Between a washbasin and the column of a tap sits a visible base piece, which centres the tap in the basin's 35 mm hole and keeps splashed water out of it. Taking the hole's axis and the basin's top as datum, x forward, the column's foot (43.8 x 39.8 mm, corners 7.4, with a round opening 34 mm across, forward of x −4 only) stands at z 5.5 and widens to 45 x 41 mm at z 6.7; two M6 studs pass at (−10.3, ±8.5) and two hoses, whose upper ends are up to 12 mm thick, at (4.4, ±7.6), while O-rings of 35 x 1.5 mm and 40 x 2.5 mm are to seal against foot and basin. The studs clamp it with 2,500 N, the basin may be as thin as 5 mm, the base may cover 60 x 60 mm, and the yearly need is 50,000.

The piece carries no water, is in full view and has many small recesses, so it is die cast in zinc, polished and chromed.

It measures 54 x 50 mm because the larger O-ring is 45.6 mm across when fitted, wider than the column. That ring stretches over a 40.6 mm inner wall, so it stays on during fitting. Its recess is 2 mm deep and squeezes the cord by 20%. The smaller ring sits in a 1.2 mm groove under the foot, also at 20%.

The column stands in a recess 1 mm deep with 0.3 mm of play all round. The plinth's top is at 6.5 mm, 0.2 mm below the wider part of the column, so the clamp load goes through the foot. On the basin, the land between its hole and the larger O-ring alone would carry 2,500 N at about 7.5 MPa.

The 33.6 mm hole clears the studs by 0.45 mm. Four lugs, 33.5 mm across, leave 0.75 mm of play a side in the basin. They reach 4 mm down, less than the thinnest basin.

The part in CadQuery (millimetres):

```python
"""Plinth."""

from math import radians, tan

import cadquery as cq

COLUMN_L, COLUMN_W, COLUMN_R = 45, 41, 8
EDGE_R = 0.6
PLINTH_LEDGE, PLINTH_H, PLINTH_R, PLINTH_DRAFT = 4.5, 6.5, 10.5, 1.5
FOOT_Z = 5.5
SPIGOT_INSET = 0.6
FOOT_PLAY = 0.3
PLINTH_HOLE_D = 33.6
PLINTH_GROOVE_D, PLINTH_GROOVE_DEPTH = 35.2, 1.2  # an O-ring 35 x 1.5 hugs its inner wall and seals under the foot
PLINTH_RIM, SEAL_RECESS, SEAL_SEAT_D = 1.5, 2, 40.6  # the O-ring 40 x 2.5 that seals on the basin is stretched over the inner wall of its recess, and stays there
RECESS_DRAFT, RECESS_R, SEAT_DRAFT = 4, 0.3, 2
LUG_D, LUG_H, LUG_W, LUG_T = 33.5, 4, 7, 2.5  # four lugs centre the tap in the basin's 35 mm hole
GROOVE_W = 2

FOOT_DOWN = cq.Plane(origin=(0, 0, FOOT_Z), xDir=(1, 0, 0), normal=(0, 0, -1))


def rounded_rect(length, width, radius):
    return cq.Sketch().rect(length, width).vertices().fillet(radius)


def column_plan(grow=0):
    return rounded_rect(COLUMN_L + 2 * grow, COLUMN_W + 2 * grow, COLUMN_R + grow)


def plinth_plan(inset=0):
    grow = PLINTH_LEDGE - inset
    return rounded_rect(COLUMN_L + 2 * grow, COLUMN_W + 2 * grow, PLINTH_R - inset)


def plinth_lugs():
    lug = (
        cq.Workplane(FOOT_DOWN)
        .center(LUG_D / 2, 0)
        .placeSketch(rounded_rect(2 * LUG_T, LUG_W, 1))
        .extrude(FOOT_Z + LUG_H, taper=SEAT_DRAFT)
    )
    outside = (
        cq.Workplane("XZ")
        .polyline([(LUG_D / 2, 0), (LUG_D / 2 - EDGE_R, -LUG_H), (LUG_D, -LUG_H), (LUG_D, 0)])
        .close()
        .revolve(360, (0, 0, 0), (0, 1, 0))
    )
    lug = lug.cut(outside)
    lugs = lug
    for angle in (90, 180, 270):
        lugs = lugs.union(lug.rotate((0, 0, 0), (0, 0, 1), angle))
    return lugs


plinth = (
    cq.Workplane("XY")
    .placeSketch(plinth_plan())
    .extrude(PLINTH_H, taper=PLINTH_DRAFT)
    .faces(">Z")
    .edges()
    .fillet(EDGE_R)
)

# recess for the column
column_recess = (
    cq.Workplane("XY", origin=(0, 0, FOOT_Z))
    .placeSketch(column_plan(FOOT_PLAY - SPIGOT_INSET))
    .extrude(PLINTH_H - FOOT_Z, taper=-RECESS_DRAFT)
)
plinth = (
    plinth.cut(column_recess)
    .edges()
    .filter(lambda e: abs(e.Center().z - FOOT_Z) < 0.01)
    .fillet(RECESS_R)
)

# recess for the seal, and its inner wall
seal_recess = cq.Workplane("XY").placeSketch(plinth_plan(PLINTH_RIM)).extrude(SEAL_RECESS, taper=RECESS_DRAFT)
seal_seat = cq.Workplane("XY").circle(SEAL_SEAT_D / 2).extrude(SEAL_RECESS, taper=-SEAT_DRAFT)
plinth = (
    plinth.cut(seal_recess)
    .union(seal_seat)
    .edges()
    .filter(lambda e: abs(e.Center().z - SEAL_RECESS) < 0.01)
    .fillet(RECESS_R)
)

hole = cq.Workplane(FOOT_DOWN).circle(PLINTH_HOLE_D / 2).extrude(FOOT_Z, taper=-RECESS_DRAFT)
plinth = plinth.cut(hole).union(plinth_lugs())

# groove for the O-ring
groove_r = PLINTH_GROOVE_D / 2
groove_draft = PLINTH_GROOVE_DEPTH * tan(radians(RECESS_DRAFT))
groove = (
    cq.Workplane("XZ")
    .polyline(
        [
            (groove_r, FOOT_Z),
            (groove_r + GROOVE_W, FOOT_Z),
            (groove_r + GROOVE_W - groove_draft, FOOT_Z - PLINTH_GROOVE_DEPTH),
            (groove_r + groove_draft, FOOT_Z - PLINTH_GROOVE_DEPTH),
        ]
    )
    .close()
    .revolve(360, (0, 0, 0), (0, 1, 0))
)

result = plinth.cut(groove)
```
